This plate closes the drive end of a vane pump's first stage and hangs the pumping cartridge, under 20 kg, from its housing. Positions, seen from the front, are (x, height) from the shaft line, in mm.

- Housing behind: M8 at (±17, 68), (±51, −63).
- Stator in front: 118 wide, heights −71 to 58, lower corners rounded at 50; bore Ø90 centred 9 below the shaft; joint sealed by 2 mm cord.
- Both: 8 mm dowels (−50.5, 36), (28, −58.5); gas passage Ø20 at (40, 30), under vacuum.
- M6 tie rods from the front: (±52, 51), (±40, −49).
- Rotor: journal Ø24.97, 14.5 long, 530 N, 1,400 rpm; then a Ø20 shaft with a 20 × 30 × 5 seal.
- Bearing oil arrives from the stator at (−8, −61).
- Oil from (10, 58) must flood the space behind the seal and spill above shaft height.
- 3,000 a year.

Grey iron makes both the plate and its bearing: the journal runs directly in a 25 mm bore, at 530 / (25 × 14.5) = 1.5 MPa. The plate is sand cast, then milled, bored and ground on both faces.

Its 22 mm thickness is 7.2 mm of seal seat, sunk from the rear, and 14.8 mm of bearing. The outline rises to 77 mm and keeps nearly square corners. The M8 screws therefore stand clear of the stator, and the cartridge can be taken out without undoing its tie rods.

In the front face a groove 2.6 × 1.5 mm runs round bore, ports and gallery. The rear face has a ring groove round the gas passage, and a channel 6 mm wide and 2 mm deep. The channel leads oil past the shaft and out at the left edge, about 22 mm above it.

A drilling from below, plugged at its mouth, joins the oil gallery to the bearing.

The model, in CadQuery:

```python
"""Drive plate."""

from math import acos, atan2, cos, degrees, dist, pi, sin
import cadquery as cq

SAND_DRAFT = 1
SIDES = (-1, 1)
CORD_ROOM = 2
GROOVE_W = 3.6
JOINT_ROOM = 1.5
JOINT_GROOVE = 2.6
SEAL_OD = 30
SEAL_T = 5
ECC = 9
BEARING = 25
DRIVE_T = 22
STACK_W, STACK_TOP, STACK_LOW, DRIVE_TOP, DRIVE_R = 118, 58, -71, 77, 8
TIES = [(s * x, v) for x, v in ((52, 51), (40, -49)) for s in SIDES]
MOUNTS = [(s * x, v) for x, v in ((17, 68), (51, -63)) for s in SIDES]  # the drive plate's screws into the housing
DOWELS = [(-50.5, 36), (28, -58.5)]  # uneven, so that no plate goes on the wrong way round
STAGE_DOWEL_D = 8
DOWEL_PUSH = 0.01
INTAKE = (40, 30)
DISCHARGE = (-30, 32)
GALLERY = (-8, -61)
STAGE_TRACK = [((0, -ECC), 49.5), (INTAKE, 14), (DISCHARGE, 12), ((0, -ECC), 49.5), (GALLERY, 5)]  # arcs of a stage's O-ring, anticlockwise
OIL_WAY_X = 10
OIL_WAY_W = 6
SEAL_WAY, SEAL_WAY_H = [(OIL_WAY_X, STACK_TOP), (0, 0), (-64, 24)], 2  # its oil fills the space behind the seal and spills above the shaft
DRIVE_FEED, INTAKE_GROOVE = 13.5, 24  # the intake O-ring is stretched into its groove, and stays there


def drill(places, d, depth=DRIVE_T + 1):
    """Holes from the front face to the rear."""
    return cq.Workplane("XY", origin=(0, 0, DRIVE_T)).pushPoints(places).circle(d / 2).extrude(-depth)


def slot(a, b, width):
    length = dist(a, b)
    angle = degrees(atan2(b[1] - a[1], b[0] - a[0]))
    return cq.Workplane("XY").center((a[0] + b[0]) / 2, (a[1] + b[1]) / 2).slot2D(length + width, width, angle)


def stage_track(grow=0):
    """What a stage's O-ring encloses: it lies like a belt round bore, ports and oil gallery."""
    ahead = STAGE_TRACK[1:] + STAGE_TRACK[:1]
    leaves = [atan2(b[1] - a[1], b[0] - a[0]) - acos((r - s) / dist(a, b)) for (a, r), (b, s) in zip(STAGE_TRACK, ahead)]
    track = cq.Workplane("XY", origin=(0, 0, DRIVE_T))
    for i, ((x, y), r) in enumerate(STAGE_TRACK):
        start = leaves[i - 1]
        sweep = (leaves[i] - start) % (2 * pi)
        first, middle, last = [
            (x + (r + grow) * cos(angle), y + (r + grow) * sin(angle))
            for angle in (start, start + sweep / 2, start + sweep)
        ]
        track = track.lineTo(*first) if i else track.moveTo(*first)
        track = track.threePointArc(middle, last)
    return track.close()


# The outline, drafted both ways from the middle, with a level top
top = DRIVE_TOP + 2.5
outline = (
    cq.Sketch()
    .push([(0, (STACK_LOW + top) / 2)])
    .rect(STACK_W, top - STACK_LOW)
    .reset()
    .vertices("<Y")
    .fillet(DRIVE_R)
)
plate = (
    cq.Workplane("XY", origin=(0, 0, DRIVE_T / 2))
    .placeSketch(outline)
    .extrude(DRIVE_T / 2, both=True, taper=SAND_DRAFT)
)
plate = plate.cut(
    cq.Workplane("XY", origin=(0, DRIVE_TOP, -1)).box(2 * STACK_W, 10, DRIVE_T + 2, centered=(True, False, False))
)

# Intake O-ring groove
plate = plate.cut(
    cq.Workplane("XY")
    .center(*INTAKE)
    .circle(INTAKE_GROOVE / 2 + GROOVE_W)
    .circle(INTAKE_GROOVE / 2)
    .extrude(CORD_ROOM)
)

# Seal way
for a, b in zip(SEAL_WAY, SEAL_WAY[1:]):
    plate = plate.cut(slot(a, b, OIL_WAY_W).extrude(SEAL_WAY_H))

# Joint groove
groove = stage_track(JOINT_GROOVE / 2).extrude(-JOINT_ROOM).cut(stage_track(-JOINT_GROOVE / 2).extrude(-JOINT_ROOM))
plate = plate.cut(groove)

# Dowels and bearing
plate = plate.cut(drill(DOWELS, STAGE_DOWEL_D + DOWEL_PUSH))
plate = plate.cut(drill([(0, 0)], BEARING))

# Seal seat, DIN 3760
seat_r, seat_depth, mouth = SEAL_OD / 2, SEAL_WAY_H + SEAL_T + 0.2, 0.6
plate = plate.cut(
    cq.Workplane("XZ")
    .polyline([(0, 0), (seat_r + mouth, 0), (seat_r, mouth), (seat_r, seat_depth), (0, seat_depth)])
    .close()
    .revolve(360, (0, 0, 0), (0, 1, 0))
)

# Oil feed, with an M6 plug
feed = cq.Workplane("XZ", origin=(GALLERY[0], STACK_LOW, DRIVE_FEED))
plate = plate.cut(feed.circle(6 / 2).extrude(-9))
plate = plate.cut(feed.circle(5 / 2).extrude(-65))

# Tie rods, M6
plate = plate.cut(drill(TIES, 5, 16)).cut(drill(TIES, 6, 14))

# Cartridge screws
plate = plate.cut(drill(MOUNTS, 9))

# Oil gallery, inlet passage and oil way
plate = plate.cut(drill([GALLERY], 4, 10))
plate = plate.cut(drill([INTAKE], 20))
plate = plate.cut(drill(SEAL_WAY[:1], 6.6))

result = plate
```
